When the latch of a drone's folding arm is shut, this pin keeps the arm from folding. Heights are from the outer face of the frame plate. The pin sits in the latch lever, in a hole reamed to 2.97 mm between 14.5 and 19 mm above the face. It passes through a 3.1 mm notch in the 3 mm plate and a 3.1 mm slot in the arm, which lies from 3.5 to 10.5 mm below the face; another plate begins at 11 mm and has a notch there too. The lever swings it in from above, up to 2 mm aside, and both openings have funnels. A foot that catches on landing presses the arm against the pin with 294 N sideways. It works outdoors, and 20,000 are made a year.

The side load passes from arm to plate across the pin. Shear is small, 294 N on 7.1 mm² or 42 MPa, but bending is not. Between the middle of the plate and the middle of the pin's grip in the arm lie 4.4 mm, which gives 294 x 4.4 / 2.65 = 490 MPa. Soft stainless would bend, so I take 420, turned from bar, hardened and ground to 3 mm.

Ground size also gives the fits: a press in the lever's 2.97 mm hole, and 0.1 mm of play in notch and slot. The pin is 30 mm long. From just under the lever's top it reaches 11.3 mm below the plate's face, right through the arm.

The last 3 mm taper to a 1 mm tip, so a lever that comes down 2 mm aside still finds the funnel. The other end has a 0.3 mm chamfer.

The part in FreeCAD (millimetres):

```python
"""Lock pin. z = 0 is the tip, 11.3 mm below the plate's outer face when the latch is shut; z rises to the lever."""

import FreeCAD as App
import Part
from FreeCAD import Vector

LOCK_D = 3
LOCK_L = 30
LOCK_NOSE = 3
LOCK_TIP = 1


def turned(corners):
    """A turned piece from its half section (radius, z)."""
    points = [Vector(radius, 0, z) for radius, z in corners]
    face = Part.Face(Part.makePolygon(points + points[:1]))
    return face.revolve(Vector(0, 0, 0), Vector(0, 0, 1), 360)


r = LOCK_D / 2

result = turned([(0, 0), (LOCK_TIP / 2, 0), (r, LOCK_NOSE), (r, LOCK_L - 0.3), (r - 0.3, LOCK_L), (0, LOCK_L)])
Part.show(result)
```
